Whenever the fingers let go, this part pulls the two pivoted halves of an indoor hand tool shut, with at least 2 N between its seats; it must last 1,000 openings and years at rest. Taking the midpoint between the seats as datum, the pivot lies 15.2 mm above, and the seats are outward-facing pockets, 4 mm wide and rounded to 6.5 mm diameter, with floors 12.7 mm to each side; each half swings 24° outward, and the fingers, by then 23 mm above the pivot, should need less than 10 N. The way across is through a slot in each finger lever, 4.2 mm wide and, in the tighter one, open only from 23.3 to 31.6 mm up; nothing may stand more than 25 mm to either side at rest, and 200,000 are wanted a year.

I bend one piece of music wire into an arch over the pivot, so that its ends press inward on the pockets. Each end is a coiled eye, 6.2 mm across, which turns freely in its pocket and tucks the cut end away. Its 1.6 turns stack to 3.3 mm and pass the slots.

Opening moves the eyes' centres from 31.6 to 41.2 mm apart. Formed 3 mm narrower than it sits, the arch gives 2.3 N shut and 10 N open, where the fingers need 10 × 7.5 / 23 = 3.3 N; partway they need slightly more.

The wire is 1.2 mm. At 1.0 mm the shut force falls with the fourth power, to 1.1 N. At 1.4 mm the stress at full opening rises from 1,440 to 1,680 MPa, past 0.7 of the wire's strength. A wide crown of 29.5 mm radius on 14 mm shoulders clears the tighter slot's lower edge by 0.5 mm and stays within 22 mm of the middle. A CNC former makes it; nickel plating and a bake follow.

The model, in FreeCAD:

```python
"""Spring. An arch with a coiled eye at each end. The origin lies in the arch's plane, midway between the eyes."""

import FreeCAD as App
import Part
from FreeCAD import Vector
from math import cos, radians, sin

POCKET_Y = 12.7
WIRE_D, EYE_R, EYE_TURNS, EYE_PITCH = 1.2, 2.5, 1.6, 1.3
CROWN_R, CROWN_ANGLE, SHOULDER_R, SHOULDER_ANGLE = 29.5, radians(28), 14, radians(83)
EYE_Y = POCKET_Y + WIRE_D / 2 + EYE_R
LEG_ANGLE = CROWN_ANGLE + SHOULDER_ANGLE
LEG = Vector(0, -cos(LEG_ANGLE), -sin(LEG_ANGLE))  # the way that the front leg runs into its eye
FOOT = Vector(0, -EYE_Y, 0) + Vector(0, LEG.z, -LEG.y) * EYE_R
LEG_L = ((CROWN_R - SHOULDER_R) * sin(CROWN_ANGLE) + SHOULDER_R * sin(LEG_ANGLE) + FOOT.y) / LEG.y


def bend(start, radius, slope, end_slope):
    """An arc from start, along which the slope falls to end_slope."""
    middle, end = [
        start + Vector(0, sin(slope) - sin(a), cos(a) - cos(slope)) * radius
        for a in ((slope + end_slope) / 2, end_slope)
    ]
    return Part.Arc(start, middle, end)


centre, knee = Vector(0, -EYE_Y, 0), FOOT - LEG * LEG_L
shoulder = bend(knee, SHOULDER_R, LEG_ANGLE, CROWN_ANGLE)
crown = bend(shoulder.EndPoint, CROWN_R, CROWN_ANGLE, 0)
arch = Part.Wire([Part.LineSegment(FOOT, knee).toShape(), shoulder.toShape(), crown.toShape()])

eye = Part.makeHelix(EYE_PITCH, EYE_TURNS * EYE_PITCH, EYE_R, 0, True)
eye.Placement = App.Placement(
    centre, App.Rotation(FOOT - centre, LEG * -1, Vector(-1, 0, 0), "ZXY")
)

wire = Part.Wire([Part.Circle(FOOT, LEG, WIRE_D / 2).toShape()])
front = arch.makePipeShell([wire], True, False).fuse(eye.makePipeShell([wire], True, True))
result = front.fuse(front.mirror(Vector(0, 0, 0), Vector(0, 1, 0)))
Part.show(result)
```
